- Needed: 10,000 a year, for a union in hot-acid lines up to 175 °C. Metal and lubricant are barred.
- The nut presses a flared 1 in PFA tube onto a fixed nose, and is turned by a gloved hand.
- Datum: the nose's tip, measured back along the axis.
- Nose: a cone 55° from the axis, from 23.2 mm diameter at the tip out to 29 mm.
- Tube: 25.4 mm outside, lying on that cone with a wall of 1.57 mm (1.70 at most). A tight nut closes in by about 15% of that wall, as tube, nose and nut give together. The flare is up to 32.4 mm across.
- Male thread: 1-7/16-12 UN-2A, from 18 to 39.8 mm. A spanner hexagon begins at 41.5 mm and must stay clear.
- Load: 3.4 N m, which presses with about 440 N dry.
- Room: a 50 mm circle.
- The shop machines and moulds plastics; its moulded sizes are uncertain by 1% or more.

A ribbed cup in PFA suits the acids and can be moulded in quantity. Its thread cannot rely on the mould: 1% of uncertain shrinkage is 0.37 mm on this diameter, against 0.14 mm of play in the thread pair. So the outside is moulded with 0.5° draft, and the thread, chamber, seat and hole are cut afterwards in one chucking.

The hole is 25.8 mm, 0.4 mm over the tube. The seat at its inner rim is 1.8 mm wide and parallel to the cone, so 440 N spreads over 156 mm² at 2.8 MPa. A solid 4.5 mm end wall backs it.

The chamber is 34.6 mm across and clears the thickest flare by 1.1 mm a side. The thread is 20 mm long, of which 16 mm overlaps the male thread when tight, with the mouth 7.5 mm short of the hexagon.

Twelve ribs, 1.4 mm high, bring the outside to 45.4 mm. There 3.4 N m takes 150 N of grip.

The part in build123d (millimetres):

```python
"""Large nut."""

from dataclasses import dataclass
from math import radians, sin, tan
from build123d import *

INCH = 25.4
TUBE_WALL = 1.57  # standard-wall PFA tube
SQUEEZE = 0.15  # share of that wall by which a tight nut closes in; tube, nose and nut give together
ALLOWANCE = 0.07  # a male thread's whole form lies so far under its basic diameters, a nut's over: ASME B1.1 2A and 2B
HEX_T = 7.4
HEX_FACE = HEX_T / 2
RUN_OUT = 0.8  # pitches between a thread's end and the hexagon
CONE = 55  # sealing cone and the nut's seat, from the axis
CONE_RISE = 1 / tan(radians(CONE))
TIP_LAND = 0.5
RIBS = 12
RIB_FLANK = 0.5  # each flank leans in so far
RIB_SHORT = 1.2  # from the ribs' ends to the end face
NUT_END_R = 1.5
END_WALL = 4.5
LEAD_IN = 0.4  # at thread and tube hole
DRAFT = 0.5
SLOPE = tan(radians(DRAFT))


@dataclass
class End:
    """One flare connection: thread and nose of the body, and their nut. Places count from the hexagon's middle."""
    way: int
    thread: str
    thread_d: float
    pitch: float
    thread_l: float
    neck: bool
    nose_d: float
    nose_l: float
    bore: float
    nut_d: float
    nut_l: float
    nut_gap: float
    rib_w: float
    rib_h: float
    edge_r: float
    hole: float
    nut_thread_l: float
    nut_bore: float
    seat_w: float
    floor_r: float

    def __post_init__(self):
        self.male_r = (self.thread_d - ALLOWANCE) / 2
        self.female_r = (self.thread_d + ALLOWANCE) / 2
        self.thread_end = HEX_FACE + RUN_OUT * self.pitch
        self.shoulder = HEX_FACE + self.thread_l
        self.tip = self.shoulder + self.nose_l
        self.tip_r = self.bore / 2 + TIP_LAND
        self.mouth = HEX_FACE + self.nut_gap
        self.depth = self.nut_l - END_WALL
        self.seat_r = self.hole / 2 + self.seat_w
        # The nut's way to the bare cone, and its turn: down on that cone, tight on a tube, off its thread.
        way_down = self.mouth + self.depth - self.tip + (self.seat_r - self.tip_r) * CONE_RISE
        self.down = 360 * way_down / self.pitch
        self.tight = 360 * (way_down - TUBE_WALL * (1 - SQUEEZE) / sin(radians(CONE))) / self.pitch
        self.off = 360 * ((self.mouth - self.shoulder) / self.pitch - 1)


LARGE = End(
    way=1, thread="1-7/16-12 UN", thread_d=(1 + 7 / 16) * INCH, pitch=INCH / 12, neck=True,
    thread_l=23.5, nose_d=29, nose_l=18, bore=7 / 8 * INCH,  # takes flared 1 in tube
    nut_d=45.4, nut_l=38, nut_gap=11.5, rib_w=3.2, rib_h=1.4, edge_r=0.9, hole=25.8,  # passes 1 in tube
    nut_thread_l=20, nut_bore=34.6, seat_w=1.8, floor_r=1.5,
)


def corner(profile, r, z):
    return profile.vertices().sort_by_distance((r, z))[0]


def seat_corners(end):
    """A nut's inside from the chamber round the flare to the tube hole, as (radius, height, rounding)."""
    # The seat lies parallel to the sealing cone, on a solid end wall
    return [(end.nut_bore / 2, end.depth, end.floor_r), (end.seat_r, end.depth, 0),
            (end.hole / 2, end.depth + end.seat_w * CONE_RISE, 0)]


def ribbed_cup(end, inside):
    """A ribbed cap, standing on its mouth. Inside: the corners from the thread's lead-in to the tube's."""
    r = end.nut_d / 2 - end.rib_h
    corners = [(end.hole / 2 + LEAD_IN, end.nut_l, 0), (r - SLOPE * end.nut_l, end.nut_l, NUT_END_R),
               (r, 0, end.edge_r), (end.female_r + LEAD_IN, 0, 0), *inside]

    with BuildPart() as rib:
        with BuildSketch():
            top, foot = end.rib_w / 2 - RIB_FLANK, end.rib_w / 2 + RIB_FLANK
            Polygon((r - end.rib_h, -foot), (r + end.rib_h, -top), (r + end.rib_h, top), (r - end.rib_h, foot), align=None)
        extrude(amount=end.nut_l - RIB_SHORT, taper=DRAFT)
        fillet(rib.edges() - rib.faces().sort_by(Axis.X)[0].edges(), end.edge_r)

    with BuildPart() as part:
        with BuildSketch(Plane.XZ) as profile:
            Polygon(*[(x, z) for x, z, _ in corners], align=None)
            for x, z, rounding in corners:
                if rounding:
                    fillet(corner(profile, x, z), rounding)
        revolve(axis=Axis.Z)
        with PolarLocations(0, RIBS):
            add(rib.part)
    return part.part


end = LARGE

crest_r = end.nut_bore / 2
threaded = [(end.female_r, LEAD_IN, 0), (end.female_r, end.nut_thread_l, 0),
            (crest_r, end.nut_thread_l + end.female_r - crest_r, 0)]

result = ribbed_cup(end, [*threaded, *seat_corners(end), (end.hole / 2, end.nut_l - LEAD_IN, 0)])
```
